The mower's dark ASA shell gets a coloured trim on top, with room for a badge. It is seen from everywhere and lies in the sun all summer. 20,000 a year.

Positions are from the drive axle and the middle plane, in mm. The shell has a bed 3.2 deep for it: a plate across the nose, from 412 to 297 ahead, and two arms that run back beside the raised middle to 115 behind. The arms lie roughly between 82 and 125 from the middle, and draw in to between 56 and 77 at their rear ends. The trim's top must continue the shell's curved surface.

Seven cups in the bed, 7.4 wide, have floors 13 below that surface, each with a 3.3 hole to the underside. They are at 381 ahead in the middle, and on both sides at 85 across, 270 ahead; 103 across, 100 ahead; 98 across, 18 behind. A triangular window, about 77 wide at its rear edge and reaching from 311 to 369 ahead, gives the badge depth.

Loads are only hands and branches.

Being 526 mm long, the trim would bow or open gaps if it grew differently from the shell in the sun. I make it from the same ASA, which also keeps its colour outdoors. It is injection moulded in one piece, so no joint shows between nose and arms.

Outside the badge, the wall is 3 mm in the 3.2 mm bed, and the outline stays 0.3 mm inside the bed's edge. The top follows the shell's surface, so the two read as one skin.

Seven bosses of 6.6 mm drop into the cups. Screws from the shell's underside hold them, and nothing shows on top. There are three along each side and one at the nose. With the screws alone, the last 97 mm of each arm would be held only by its own stiffness. That is too little: a finger that gets under the tip with 5 N would lift it about 9 mm. So I glue each arm's end to the bed's floor with two-part acrylic adhesive, which bonds ASA and fills the 0.2 mm gap. The glued strip is 12 wide and runs from 80 to 110 behind, so only the last 5 mm are free. The same finger, 20 mm from the strip's middle, pulls at it with at most 5/(12 × 30) + 5 × 20/(12 × 30²/6) = 0.07 N/mm², and such adhesive holds several N/mm². The glue goes on before the trim is laid in and screwed down, and a pad keeps the tips level with the shell until it has set. The price is that the trim no longer comes off the shell whole.

The badge is a triangular dish, 4.5 mm deep, with a raised ring in it, and it hangs through the shell's window. Its level faces are 3 mm thick, like the wall, and its slanted sides 2.1 to 2.3 mm. If the underside were simply the face sunk by 4.5 mm, the sides would have 2.4 to 2.7 mm, but the level faces would be half as thick again as the wall and show sink marks. The middle of the dish's rear edge would also touch the window, where 0.3 mm is needed. So the underside lies only 3 mm down, and 0.6 mm to the side. At the bed's floor the dish then ends 311.7 ahead and the window 311.3, which leaves 0.4 mm, and the window stays as it is. Two pointed steps on each arm, up to 2.2 mm high, are styling.

The part in build123d (millimetres):

```python
"""Trim. The origin lies on the floor under the drive axle; the nose points to -y and +x is the mower's left."""

import functools
import math
from build123d import *
from build123d.topology.shape_core import SkipClean

SIDES = (1, -1)  # left, right
MEDIUM = 3.0
GAP = 0.3  # between mouldings
SMALL_PILOT = 2.3
SMALL_BOSS = 6.6
FOOT = 36
DECK = [(-200, 228, 3), (-120, 238, 3), (-40, 241, 3), (50, 234, 6), (150, 219, 15), (250, 201, 25), (320, 184, 23), (370, 164, 15), (405, 145, 6), (440, 120, 0)]  # ahead, height in the middle, drop 150 to the side
FLANK_WIDTH, FLANK_AT, FLANK_LEAN, FLANK_RADIUS = 204, (120, 48), 0.075, 4200
HULL = dict(
    places=dict(
        foot1=(130, 435, FOOT), foot2=(184, 381, FOOT), foot3=(200, 352, FOOT), foot4=(214, 235, FOOT), foot5=(None, 135, FOOT), foot7=(None, -146, FOOT), foot8=(101, -186, FOOT), foot9=(85, -178, FOOT),
        toe1=(129, 434, 57), toe2=(183, 380, 55), toe3=(199, 351, 54), toe4=(213, 235, 49),
        knee1=(122, 422, 65), knee2=(173, 373, 64), knee3=(188, 346, 63), knee4=(None, 235, 57), knee5=(None, 135, 48),
        ledge1=(121, 415, 124), ledge2=(168, 370, 127), ledge3=(183, 344, 130), ledge4=(None, 235, 138),
        band1=(118, 404, 131), band2=(161, 365, 133), band3=(177, 341, 135),
        brow1=(112, 394), brow2=(152, 360), brow3=(168, 336), brow4=(191, 235, 163), brow5=(None, 178, 164), brow6=(None, 154, 172),
        waist5=(None, 175, 135), waist7=(None, -130, 108),
        side6=(None, 93, 208), side7=(None, -82, 229), bevel6=(184, 91, 218), bevel7=(173, -78), bevel8=(84, -116),
        tail8=(87, -124, 226), root8=(100, -165, 133), root9=(84, -165, 142), lip8=(100, -182, 126), lip9=(84, -173, 137),
        deck3=(126, 322), scoop4=(154, 243), scoop5=(138, 180), scoop6=(144, 108), dip5=(146, 184, 181), dip6=(148, 164, 188)),
    bows={"foot1 foot1'": (0, 448, FOOT), "toe1 toe1'": (0, 447, 62), "knee1 knee1'": (0, 434, 68), "ledge1 ledge1'": (0, 427, 124), "band1 band1'": (0, 415, 129), "brow1 brow1'": (0, 405),
          "foot1 foot2": (159, 410, FOOT), "toe1 toe2": (158, 409, 56), "knee1 knee2": (149, 399, 64), "ledge1 ledge2": (146, 394, 125), "band1 band2": (142, 387, 132), "brow1 brow2": (134, 379),
          "foot2 foot3": (194, 367, FOOT), "toe2 toe3": (193, 366, 54), "knee2 knee3": (182, 360, 63), "ledge2 ledge3": (177, 358, 128), "band2 band3": (171, 354, 134), "brow2 brow3": (162, 349),
          "foot3 foot4": (210, 294, FOOT), "toe3 toe4": (209, 294, 52), "knee3 knee4": (197, 291, 60), "ledge3 ledge4": (192, 290, 134), "band3 ledge4": (189, 289, 137), "brow3 brow4": (183, 286, 160),
          "foot4 foot5": (212, 185, FOOT), "toe4 knee5": (211, 185, 47), "brow5 brow6": (None, 166, 166), "dip5 dip6": (147, 174, 183),
          "side6 side7": (None, 5, 221), "bevel6 bevel7": (180, 6, 231), "bevel7 bevel8": (130, -101), "bevel8 bevel8'": (0, -123), "side7 tail8": (138, -108, 227), "tail8 tail8'": (0, -131, 225),
          "waist7 root8": (148, -151, 120), "waist7 lip8": (150, -160, 113), "foot7 foot8": (151, -169, FOOT), "root9 root9'": (0, -169, 142), "lip9 lip9'": (0, -177, 137), "foot9 foot9'": (0, -182, FOOT),
          "tail8 root8": (94, -147, 180), "tail8 root9": (85, -147, 184), "scoop6 dip6": (146, 137, 205), "scoop6 bevel8": (124, -4)},
    across=["foot1 toe1", "toe1 knee1", "knee1 ledge1", "ledge1 band1", "band1 brow1", "brow1 deck3", "deck3 scoop4", "scoop4 scoop5", "scoop5 scoop6", "scoop6 bevel8", "bevel8 tail8", "tail8 root9", "root9 lip9", "lip9 foot9"],
    both=["foot1 foot2 toe2 toe1", "foot2 foot3 toe3 toe2", "foot3 foot4 toe4 toe3", "foot4 foot5 knee5 toe4", "toe1 toe2 knee2 knee1", "toe2 toe3 knee3 knee2", "toe3 toe4 knee4 knee3", "knee4 toe4 knee5",
          "knee1 knee2 ledge2 ledge1", "knee2 knee3 ledge3 ledge2", "knee3 knee4 ledge4 ledge3", "ledge1 ledge2 band2 band1", "ledge2 ledge3 band3 band2", "band3 ledge3 ledge4",
          "band1 band2 brow2 brow1", "band2 band3 brow3 brow2", "band3 ledge4 brow4 brow3", "knee4 knee5 waist5 ledge4", "ledge4 waist5 brow5 brow4", "brow5 brow6 waist5",
          "foot5 foot7 waist7 knee5", "knee5 waist7 side7 side6", "waist5 knee5 side6 brow6", "brow1 brow2 deck3", "brow2 brow3 deck3", "brow3 brow4 scoop4 deck3",
          "brow4 brow5 dip5 scoop4", "dip5 scoop5 scoop4", "dip5 dip6 scoop5", "scoop5 dip6 scoop6", "brow5 brow6 dip6 dip5", "brow6 bevel6 scoop6 dip6", "side6 bevel6 brow6",
          "bevel6 bevel7 bevel8 scoop6", "side6 side7 bevel7 bevel6", "side7 tail8 bevel8 bevel7", "waist7 root8 tail8 side7", "root8 root9 tail8",
          "lip8 root8 waist7", "lip8 lip9 root9 root8", "foot7 foot8 lip8 waist7", "foot8 foot9 lip9 lip8"],
    foot="foot1 foot2 foot3 foot4 foot5 foot7 foot8 foot9")
RIM = [(259, 205.5), (223, 224), (186, 240), (113, 246), (40, 249), (-37, 249), (-113, 240.5)]  # top edge of the shell's raised middle; the trim itself uses only HULL
CANOPY = dict(
    places=dict(foot1=(42, 316, 184), foot2=(96, 195, 184), foot3=(122, 40, 184), foot4=(80, -116, 184), rim1=(38, *RIM[0]), rim2=(70, *RIM[2]), rim3=(70, *RIM[4]), rim4=(53, *RIM[6])),
    bows={"rim1 rim2": (55, *RIM[1]), "rim2 rim3": (70, *RIM[3]), "rim3 rim4": (66, *RIM[5]), "foot3 foot4": (109, -38, 184), "foot2 foot3": (109, 119, 184), "foot1 foot2": (70, 255, 184)},
    across=["foot1 rim1", "rim1 rim2", "rim2 rim3", "rim3 rim4", "rim4 foot4"],
    both=["foot1 foot2 rim2 rim1", "foot2 foot3 rim3 rim2", "foot3 foot4 rim4 rim3"],
    foot="foot1 foot2 foot3 foot4")
LID = dict(
    places=dict(foot1=(37, 261, 195), foot2=(74, 188, 195), foot3=(74, 40, 195), foot4=(72, -157, 195), edge1=(35, 258, 217), edge2=(67, 186, 245), edge3=(67, 40, 254), edge4=(47, -114, 253)),
    bows={"foot1 foot1'": (0, 267, 195), "edge1 edge1'": (0, 264, 216), "edge2 edge2'": (0, 190, 250), "edge3 edge3'": (0, 40, 260), "edge4 edge4'": (0, -119, 256), "foot4 foot4'": (0, -172, 195),
          "edge1 edge2": (52, 223, 234), "foot1 foot2": (57, 225, 195), "edge2 edge3": (67, 113, 251), "edge3 edge4": (63, -37, 255), "foot3 foot4": (78, -58, 195)},
    across=["foot1 edge1", "edge1 edge2", "edge2 edge3", "edge3 edge4", "edge4 foot4"],
    both=["foot1 foot2 edge2 edge1", "foot2 foot3 edge3 edge2", "foot3 foot4 edge4 edge3"],
    foot="foot1 foot2 foot3 foot4")
NETS = dict(hull=HULL, canopy=CANOPY, lid=LID)
TRIM = [[(21, 412), (26, 400), (34, 386)], [(34, 386), (77, 357)], [(77, 357), (104, 300), (116, 250), (122, 190), (125, 110), (122, 30), (108, -45), (77, -115)], [(77, -115), (56, -115)],
        [(56, -115), (69, -45), (80, 30), (83, 110), (82, 190)], [(82, 190), (62, 245), (39, 297)]]  # the left half, as curves from corner to corner
TRIM_STEPS = [[(119, 171, 168, 125, 0.4), (100, 196, 185, 115, 2.2), (84, 216, 208, 150, 1.6)],
              [(104, -44, -46, -52, 0.2), (88, -45, -52, -72, 2.0), (73, -42, -52, -72, 2.2)]]  # across; foot, crest and tail ahead; height
TRIM_SCREWS = [(0, 381), *((s * w, f) for w, f in ((85, 270), (103, 100), (98, -18)) for s in SIDES)]  # behind the last pair, the arms' ends are glued to the bed
TRIM_BOSS = 13  # below the deck
BADGE_AT, BADGE_TILT = 333, 20
BADGE = [(-40, 21), (0, -39), (40, 21)]  # in the plane of the bonnet


def slope(degrees):
    return math.tan(math.radians(degrees))


def place(across, ahead, z=0.0):
    return Vector(across, -ahead, z)


def contour(points, z, inset=0.0, radius=0.0):
    """A closed outline at height z, moved inward by inset, with round corners."""
    points = [Vector(x, y, z) for x, y in points]
    if sum(a.cross(b).Z for a, b in zip(points, points[1:] + points[:1])) < 0:
        points.reverse()
    corners = []
    for a, p, b in zip(points[-1:] + points, points, points[1:] + points[:1]):
        u, v = (p - a).normalized(), (b - p).normalized()
        corner, turn = p + Vector(0, 0, 1).cross(u + v) * (inset / (1 + u.dot(v))), math.atan2(u.cross(v).Z, u.dot(v))
        back = max(radius - math.copysign(1, turn) * inset, 0.5) * abs(math.tan(turn / 2)) if radius else 0
        corners.append((corner - u * back, u, corner + v * back))
    edges = []
    for (start, way, end), (following, _, _) in zip(corners, corners[1:] + corners[:1]):
        edges += ([Edge.make_tangent_arc(start, way, end)] if radius else []) + [Edge.make_line(end, following)]
    return Wire(edges)


def turned(profile, at=(0, 0, 0), way=(0, 0, 1)):
    """A profile of (radius, height) turned about an axis."""
    return Solid.revolve(Face(Wire.make_polygon([(r, 0, z) for r, z in profile])), 360, Axis.Z).transform_shape(Plane(at, z_dir=way).reverse_transform)


def peg(d, start, end, at=(0, 0), draft=0.0):
    """A round boss, pin or hole along z: d at its start, narrower by its draft toward its end (wider, if that is negative)."""
    return turned([(0, start), (d / 2, start), (d / 2 - abs(end - start) * slope(draft), end), (0, end)], (*tuple(at)[:2], 0))


def pilot(d, mouth, end, at):
    """A cored hole for a thread-forming screw: d across at a third of its depth, with draft."""
    return peg(d + 2 / 3 * abs(end - mouth) * slope(0.7), mouth, end, at, 0.7)


def deck(x, y):
    """Height of the deck: a smooth curve through the rows of DECK, crowned across."""
    k = min(max(sum(row[0] <= -y for row in DECK) - 1, 1), len(DECK) - 3)
    before, a, b, after = (Vector(*row) for row in DECK[k - 1:k + 3])
    run = b.X - a.X
    t, lead, trail = (-y - a.X) / run, (b - before) * (run / (b.X - before.X)), (after - a) * (run / (after.X - a.X))
    row = a * ((1 + 2 * t) * (1 - t) ** 2) + lead * (t * (1 - t) ** 2) + b * (t * t * (3 - 2 * t)) + trail * (t * t * (t - 1))
    return row.Y - row.Z * (x / 150) ** 2


def flank(y, z):
    """Half width of the side wall, which leans in and is bowed along the mower."""
    return FLANK_WIDTH - FLANK_LEAN * (z - FLANK_AT[1]) - (y + FLANK_AT[0]) ** 2 / (2 * FLANK_RADIUS)


def settled(p, places):
    """The point, put on the deck or on the flank if all these places lie there."""
    if all(len(q) == 2 for q in places):
        return Vector(p.X, p.Y, deck(p.X, p.Y))
    return Vector(math.copysign(flank(p.Y, p.Z), p.X), p.Y, p.Z) if all(q[0] is None for q in places) else p


def spot(q, side=1):
    return settled(Vector(side * (1 if q[0] is None else q[0]), -q[1], q[-1]), [q])


def other(name):
    """A name with a prime is the same place on the right side."""
    return name.rstrip("'") if name.endswith("'") else name + "'"


def crease(net, a, b):
    """Four evenly spaced points of the crease from a to b, which passes through its bow."""
    places = [net["places"][n.rstrip("'")] for n in (a, b)]
    p, q = (spot(where, -1 if n.endswith("'") else 1) for where, n in zip(places, (a, b)))
    keys = [(f"{a} {b}", 1), (f"{b} {a}", 1), (f"{other(a)} {other(b)}", -1), (f"{other(b)} {other(a)}", -1)]
    bow = next((spot(net["bows"][key], side) - (p + q) / 2 for key, side in keys if key in net["bows"]), Vector())
    return [settled(p + (q - p) * t + bow * (4 * t * (1 - t)), places) for t in (0, 1 / 3, 2 / 3, 1)]


def poles(a, b, c, d):
    """Control points of the cubic through four evenly spaced points."""
    return [a, (a * -5 + b * 18 - c * 9 + d * 2) / 6, (a * 2 - b * 9 + c * 18 - d * 5) / 6, d]


def patch(grid):
    return Face.make_bezier_surface([poles(*column) for column in zip(*(poles(*row) for row in grid))])


def label(p):
    return tuple(round(v + 1e-4, 2) for v in p)


@functools.cache
def facets(name):
    """A net's facets as grids of 4 x 4 points, and for each point its way inward for 1 mm of wall."""
    net, grids, normals = NETS[name], [], {}
    corners = [[a, b, other(b), other(a)] for a, b in map(str.split, net["across"])]
    corners += [f.split() for f in net["both"]] + [[other(n) for n in f.split()] for f in net["both"]]
    for names in corners:
        a, b, c, d = (*names, names[2])[:4]
        low, high, left, right = crease(net, a, b), crease(net, d, c), crease(net, a, d), crease(net, b, c)
        blend = lambda i, t: low[i] * (1 - t) + high[i] * t
        inner = lambda i, j: blend(i, j / 3) + (left[j] - blend(0, j / 3)) * (1 - i / 3) + (right[j] - blend(3, j / 3)) * (i / 3)
        places = [net["places"][n.rstrip("'")] for n in names]
        grid = [low, *([left[j], settled(inner(1, j), places), settled(inner(2, j), places), right[j]] for j in (1, 2)), high]
        face = patch(grid)
        outward = math.copysign(1, face.normal_at(0.5, 0.5).Z)
        for j, row in enumerate(grid):
            for i, p in enumerate(row):
                normals.setdefault(label(p), []).append(face.normal_at(0.05 + 0.3 * j, 0.05 + 0.3 * i) * outward)
        grids.append(grid)
    inward = {}
    for key, around in normals.items():
        way = Vector()
        for _ in range(12):
            way += sum((n * (-1 - way.dot(n)) for n in around), Vector()) / len(around)
        inward[key] = way
    return grids, inward


@functools.cache
def skin(name, depth=0.0):
    """The solid under a net, depth inside its outer face. Its flat foot sinks by the depth, so that a room runs out below."""
    net, (grids, inward) = NETS[name], facets(name)
    names = net["foot"].split()
    names += [other(n) for n in reversed(names)]
    rim = [crease(net, a, b) for a, b in zip(names, names[1:] + names[:1])]
    flat = {label(p) for points in rim for p in points}
    sunk = lambda p: p + (Vector(inward[label(p)].X, inward[label(p)].Y, -1) * min(depth, 5) if label(p) in flat else inward[label(p)] * depth)
    foot = Face(Wire([Edge.make_bezier(*poles(*map(sunk, points))) for points in rim]))
    return Solid(Shell([foot, *(patch([[sunk(p) for p in row] for row in grid]) for grid in grids)]))


def trim_prism(inset=0.0):
    """The trim's outline, drawn up through the deck."""
    half = [p for run in TRIM for p in run[:-1]] + TRIM[-1][-1:]
    points = [place(w, f, 110) for w, f in half] + [place(-w, f, 110) for w, f in reversed(half)]
    moved = {}
    for a, p, b in zip(points[-1:] + points, points, points[1:] + points[:1]):
        u, v = (p - a).normalized(), (b - p).normalized()
        moved[round(p.X), round(-p.Y)] = p + Vector(0, 0, 1).cross(u + v) * (inset / (1 + u.dot(v)))
    runs = [[(s * w, f) for w, f in run] for run in TRIM for s in SIDES] + [[(s * half[k][0], half[k][1]) for s in SIDES] for k in (0, -1)]
    return Solid.extrude(Face(Wire([Edge.make_spline([moved[p] for p in run]) if len(run) > 2 else Edge.make_line(*(moved[p] for p in run)) for run in runs])), (0, 0, 165))


def badge_plane():
    return Plane(place(0, BADGE_AT, deck(0, -BADGE_AT)), x_dir=(1, 0, 0), z_dir=(0, -math.sin(math.radians(BADGE_TILT)), math.cos(math.radians(BADGE_TILT))))


def on_deck(x, ahead, up):
    """A point that lies up above the top of the hull."""
    return x, -ahead, max(p.Z for p, _ in skin("hull").find_intersection_points(Axis((x, -ahead, 300), (0, 0, -1)))) + up


def trim_seats():
    return [place(w, f, deck(w, -f) - TRIM_BOSS) for w, f in TRIM_SCREWS]


def badge_forms(depth=0.0):
    """The badge's dish, its raised ring and the pit in the ring, moved into the bonnet by depth, and sideways by a fifth of it, which keeps the slanted sides over 2 mm thick."""
    side = depth / 5
    loft = lambda shift, *rows: Solid.make_loft([contour(BADGE, z - depth, inset + shift, 4 + (inset + shift) * 0.85) for z, inset in rows], ruled=True).transform_shape(badge_plane().reverse_transform)
    return loft(-side, (-4.5, 3), (3, -2.5)), loft(side, (-5.5, 3.2), (3.5, 9)), loft(-side, (-1.5, 15.5), (4.5, 11.5))


def trim_steps():
    """The pointed steps on each arm."""
    return [Solid.make_loft([Wire.make_polygon([on_deck(s * w, foot + 1, -0.8), on_deck(s * w, crest, high), on_deck(s * w, tail, -0.8)]) for w, foot, crest, tail, high in rows], ruled=True) for rows in TRIM_STEPS for s in SIDES]


@functools.cache
def trim_form(depth):
    """The trim's face as a full body, depth below it: the deck and the badge."""
    with SkipClean():
        dish, ring, pit = badge_forms(depth)
        return skin("hull", depth).cut(dish).fuse(ring).cut(pit).solid()


with BuildPart() as trim, SkipClean():
    add(trim_prism(GAP))
    add(trim_form(0), mode=Mode.INTERSECT)
    add(trim_steps())
    add(trim_form(MEDIUM), mode=Mode.SUBTRACT)
    add(Compound([peg(SMALL_BOSS, p.Z, p.Z + 20, p, -0.6) for p in trim_seats()]).intersect(trim_form(1)).solids())
    add([pilot(SMALL_PILOT, p.Z - 1, p.Z + 10, p) for p in trim_seats()], mode=Mode.SUBTRACT)

result = trim.part
```
